This is the screwed-in insert of a hand sprayer's squeeze valve, for water at 8.6 bar and 82 °C; it has to carry the seat and all moving parts, so that the valve comes out in one piece for a new washer. From the spray body's face inward, the pocket is 18.4 mm wide for 2.5 mm, then M18x1 to 9 mm, then 15 mm wide from 15 to 30 mm, with water entering at 24.8 mm and leaving at 11.8 mm. A plunger with a 6.94 mm stem, which has its own O-ring, carries an 11.6 mm rubber washer that closes outward at 22 mm deep; the washer sits in a 13.2 mm cup, whose lip is 10.8 mm wide inside and stands 0.5 mm past the washer's face. The plunger also has an 11.9 mm button that a lever pushes with about 110 N and also drags sideways; the button's inner end is 14 mm outside the face when the valve is open and 16.8 mm when it is shut; the spring under the button is 10.5 mm across and stands 3 mm outside the face.

Inlet and outlet enter the same pocket, so the bonnet has to part them. A 14.94 mm land with an O-ring fills the narrow bore between the two. Water passes the seat into an 8.5 mm throat and leaves by four 5 mm openings into a groove opposite the outlet.

The seat is a raised ring, 10.2 mm across and 1.2 mm high, at the inner end, so that it reaches the washer inside the cup's lip. It is kept small because pressure on it, 70 N, has to be overcome by hand.

A 7 mm bore guides and seals the plunger. The lever's sideways drag acts on the button, so the 19 mm nose reaches 19 mm out from the face and guides the button in a 12 mm bore right up to its mouth. The spring stands on that bore's floor.

A second O-ring under the head seals the pocket's mouth. I turn the bonnet from brass hexagon bar, 22 mm across flats for the spanner, and chrome it.

The model, in CadQuery:

```python
"""Spray bonnet. z = 0 is the spray body's face and z points outward, so depths in the pocket are negative."""

from math import copysign, cos, radians, tan
import cadquery as cq

M18 = 18  # M18X1
GLAND = 1.2
GROOVE = 2
PLAY = 0.06  # off the land, so that it slides into the pocket
NECK_W = 2.5
BONNET_AF, BONNET_HEX, NOSE_D, NOSE_TOP = 22, 11, 19, 19
LAND_D = 15
LAND_Z = (-22, -16)
CROSS_Z = -12.5
CROSS_D = 5
THROAT_D = 8.5
THROAT_TOP = -9
SEAT_D, SEAT_H, LAND_RING = 10.2, 1.2, -18.5
PLUNGER_D = 7
SPRING_Z = 3
BUTTON_D = 12


def revolved(*points):
    section = cq.Workplane("XZ").polyline([(d / 2, z) for d, z in points]).close()
    return section.revolve(360, (0, 0, 0), (0, 1, 0))


def rod(d, z0, z1, c1=0):
    """From z0 to z1, with chamfer c1 at z1."""
    bar = cq.Workplane("XY", origin=(0, 0, z0)).circle(d / 2).extrude(z1 - z0)
    if c1:
        bar = bar.faces(">Z" if z1 > z0 else "<Z").edges().chamfer(c1)
    return bar


def bore(d, mouth, floor, lead):
    way = copysign(1, floor - mouth)
    return revolved((0, mouth), (d + 2 * lead, mouth), (d, mouth + way * lead), (d, floor), (0, floor))


def groove(d, z0, z1):
    return cq.Workplane("XY", origin=(0, 0, z0)).circle(d / 2 + 10).circle(d / 2).extrude(z1 - z0)


def hexagon(af, z0, z1):
    """Hexagon bar with its corners chamfered at 30 degrees."""
    drop = (0.2 * af + 0.2) / 2 * tan(radians(30))
    bar = cq.Workplane("XY", origin=(0, 0, z0)).polygon(6, af / cos(radians(30))).extrude(z1 - z0)
    return bar.intersect(
        revolved((0, z0), (af - 0.2, z0), (1.2 * af, z0 + drop), (1.2 * af, z1 - drop), (af - 0.2, z1), (0, z1))
    )


result = (
    hexagon(BONNET_AF, 0, BONNET_HEX)
    .union(rod(NOSE_D, BONNET_HEX, NOSE_TOP, 1))
    .union(rod(M18 + 0.4 - 2 * GLAND, 0, -NECK_W))
    .union(rod(M18, -NECK_W, -8, 0.7))
    .union(rod(LAND_D - PLAY, -8, LAND_Z[0] + SEAT_H, 0.4))
    .union(rod(SEAT_D, LAND_Z[0] + SEAT_H, LAND_Z[0], 0.2))  # raised seat
    .cut(groove(LAND_D - 2 * GLAND, LAND_RING - GROOVE / 2, LAND_RING + GROOVE / 2))
    .cut(groove(LAND_D - 2 * GLAND, CROSS_Z - 3, CROSS_Z + 3))
    .cut(bore(BUTTON_D, NOSE_TOP, SPRING_Z, 0.3))  # guides the button against the lever's side thrust; silicone grease
    .cut(bore(THROAT_D, LAND_Z[0], THROAT_TOP, 0.2))
    .cut(bore(PLUNGER_D, SPRING_Z, THROAT_TOP, 0.5))  # lead-in for the plunger's O-ring
)
for plane in ("XZ", "YZ"):
    cross = cq.Workplane(plane, origin=(0, 0, CROSS_Z)).circle(CROSS_D / 2).extrude(LAND_D / 2, both=True)
    result = result.cut(cross)
```
